A touch monitor on the flank of a warehouse truck needs a surround that hides its edges and keeps knocks off them.

The monitor is screwed to a flat steel plate, 360 × 260 mm with corners of radius 16, which has M4 threads at (±168, ±116) from the centre. Measured out from that plate, the monitor's body is 295 × 199 mm up to 29 mm, and its glass, 287 × 197, up to 32. The glass must stay free to touch over its whole face. The truck's bumper reaches 36 mm out from the plate, and the surround must stay inside it. The screws should be reached from the front but not stick out beyond the face.

Indoor use, occasional bumps from hands and boxes. We need 300 a year, and there is little money for tools.

At 300 a year with little tool money, I form it from ABS sheet by vacuum over a simple raised tool. An injection tool would cost far more than these numbers repay. The shape follows from that: a plain tray with a 3 mm wall, sides drafted by 3° so that it comes off the tool, and edges rounded to 6 mm.

The tray is 33 mm deep. Its face lies 1 mm above the glass, which protects the edge, and 3 mm inside the bumper. A window of 293 × 203 mm is routed out afterwards and leaves 3 mm round the glass. But it is 4 mm higher than the monitor's body, so by itself it would leave a 2 mm slot open above and below the body, and the long edges would show. A lower window is no cure: the glass is only 2 mm lower than the body, so a height of 198 mm would leave just 0.5 mm to clear the glass and 0.5 mm to cover the body. Instead, self-adhesive black foam strip, 5 mm thick and 10 mm wide, is stuck along the body's top and bottom and round its corners, level with the body's front, before the surround goes on. It reaches 3 mm under the lip and closes the slot.

The rim is a flat flange with the plate's outline. At each corner the tray steps in by 23 mm and leaves a pocket where the flange lies open. The M4 screws sit there in 4.5 mm holes, reached from the front and far below the face. The steps also stiffen the corners.

The model, in build123d:

```python
"""Screen housing."""

import math
from build123d import *

UP = (0, 0, 1)
SIDES = (-1, 1)  # signs that mirror a point about the centre
CUT = Mode.SUBTRACT
CLEAR = {3: 3.4, 4: 4.5, 5: 5.5, 6: 6.6, 8: 9, 10: 11, 12: 13.5, 16: 16.3, 20: 21, 22: 22.3}  # holes that threads pass through
COVER_T = 3
SCREEN = (360, 260)
SCREEN_R = 16
SCREEN_DEEP = 33
SCREEN_NOTCH = 23
SCREEN_WINDOW = (293, 203, 14)  # 4 higher than the monitor's body; foam strip on the body closes the slots
SCREEN_SCREWS = [(a * 168, b * 116) for a in SIDES for b in SIDES]


def holes(d, spots):
    with Locations(*spots):
        Circle(d / 2, mode=CUT)


def outline(points, bows=None):
    """A face through (u, v) or (u, v, corner radius); an edge with a bow is an arc that stands out so far to its right."""
    spots, edges = [Vector(*p[:2]) for p in points], []
    for a, b, bow in zip(spots, spots[1:] + spots[:1], bows or [0] * len(spots)):
        edges.append(Edge.make_three_point_arc(a, (a + b) / 2 + (b - a).cross(Vector(UP)).normalized() * bow, b) if bow else Edge.make_line(a, b))
    face = Face(Wire(edges))
    for spot, point in zip(spots, points):
        if len(point) > 2 and point[2]:
            face = face.fillet_2d(point[2], [face.vertices().sort_by_distance(spot)[0]])
    return face if face.normal_at().Z > 0 else -face


def left_of(a, b):
    return Vector(UP).cross(Vector(*b[:2]) - Vector(*a[:2])).normalized()


def tray_rim(rows, deep, depth, wall=0):
    """The outline of a formed tray, deep in all, at this depth under its face and this far inside its skin."""
    insets = []
    for *_, r, draft, _ in rows:
        a = math.radians(draft)
        on_round = depth < r - (r - wall) * math.sin(a)
        insets.append((deep - r) * math.tan(a) + r / math.cos(a) - math.sqrt(max((r - wall) ** 2 - (r - depth) ** 2, 0)) if on_round else (deep - depth) * math.tan(a) + wall / math.cos(a))
    points = []
    for k, row in enumerate(rows):
        m, n = left_of(rows[k - 1], row), left_of(row, rows[(k + 1) % len(rows)])
        turn, p, q = m.cross(n).Z, insets[k - 1], insets[k]
        points.append((row[0] + (p * n.Y - q * m.Y) / turn, row[1] + (q * m.X - p * n.X) / turn, row[2] - math.copysign(1, turn) * (p if rows[k - 1][3:5] < row[3:5] else q)))
    return outline(points, [row[5] for row in rows])


def tray(rows, deep, wall=0, past=6):
    """A formed tray as a solid: its rim on z = 0, its face at z = deep, its sides running on so far past the rim, or ending short of it if past is negative."""
    start, bands = wall, []
    for r, draft in sorted({row[3:5] for row in rows}):  # a band of depth for each rounding, so that the lofts don't bulge
        first, last = math.acos(min((r - start) / (r - wall), 1)), math.radians(90 - draft)
        if last > first + 0.05:
            bands.append([r - (r - wall) * math.cos(first + (last - first) * k / 5) for k in range(6)])
            start = bands[-1][-1]
    bands.append([start, deep + past])
    lofts = [Solid.make_loft([(Pos(0, 0, deep - d) * tray_rim(rows, deep, d, wall)).outer_wire() for d in band]) for band in bands]
    return lofts[0].fuse(*lofts[1:], glue=True)


def screen_rows():
    u, v, n = SCREEN[0] / 2 - 1, SCREEN[1] / 2 - 2, SCREEN_NOTCH
    corner = [(u, v - n, 9), (u - n, v - n, 6), (u - n, v, 9)]
    rim = [(a * x, b * y, r) for a, b in ((1, 1), (-1, 1), (-1, -1), (1, -1)) for x, y, r in corner[:: a * b]]
    return [(*p, 6, 3, 0) for p in rim]


with BuildPart() as housing:
    with BuildSketch():
        RectangleRounded(*SCREEN, SCREEN_R)
        holes(CLEAR[4], SCREEN_SCREWS)
    extrude(amount=COVER_T)
    add(tray(screen_rows(), SCREEN_DEEP, past=-1))
    add(tray(screen_rows(), SCREEN_DEEP, COVER_T), mode=CUT)
    with BuildSketch(Plane.XY.offset(SCREEN_DEEP + 1)):
        RectangleRounded(*SCREEN_WINDOW)
    extrude(amount=-6, mode=CUT)

result = housing.part
```
